Four legs hold up the sheet feeder behind a press. The feeder is bolted to the press frame, so the legs carry weight but hardly any side load. Datum is the floor. The underside of the feeder's steel cross bar is 800 mm up. At the bottom is a bought levelling foot with an M16 stud: its body ends 24 mm above the floor and the stud's tip is at 80 mm. A lock nut 14.8 mm high goes on the stud, under the leg. Allow 10 mm of levelling downwards on the leg. With the tray at the rear, two legs carry nearly everything: 2.5 kN each. We build 30 presses a year, which makes 120 legs.

Below the leg I need room for the lock nut and for levelling, so its lower end is 50 mm above the floor. That leaves 750 mm up to the cross bar.

A 30 mm round bar is wide enough to take an M16 thread with 7 mm of wall. Its buckling load is π² × 210,000 × 39,800 / 750² = 147 kN with both ends pinned, against 2.5 kN. Tube would be lighter but would need a threaded plug welded in.

So the leg is mild steel bar, sawn, with one end drilled and tapped. The stud enters 30 mm; the thread is 40 mm deep, which gives the 10 mm of levelling. The top is plain and welded to the cross bar.

The model, in OpenSCAD:

```openscad
// Stand: a leg of the feeder. z = 0 is its lower end, 50 mm above the floor, and z runs up.

$fn = 96;

CHOCK_T = 5;
BED_Z = 1000;
CARRIAGE_T = 19;
RUNNER_H = 36;
RAIL_Z = BED_Z - CARRIAGE_T - RUNNER_H;
BEAM_TOP = RAIL_Z - CHOCK_T;
BEAM_H = 120;
CROSS_T = 20;
STAND_D = 30;
STAND_FOOT_H = 50;
CROSS_Z = BEAM_TOP - BEAM_H;

eps = 0.5;

// The room that a tap and a drill leave along z; the drill has a 118 degree point.
module drilled(tap_d, tap_depth, drill_d, drill_depth) {
    point = drill_d / 2 * tan(31);
    rotate_extrude()
        polygon([
            [0, -eps],
            [tap_d / 2, -eps],
            [tap_d / 2, tap_depth],
            [drill_d / 2, tap_depth],
            [drill_d / 2, drill_depth],
            [0, drill_depth + point]
        ]);
}

difference() {
    cylinder(d = STAND_D, h = CROSS_Z - CROSS_T - STAND_FOOT_H);
    drilled(16, 40, 14, 46);
}
```
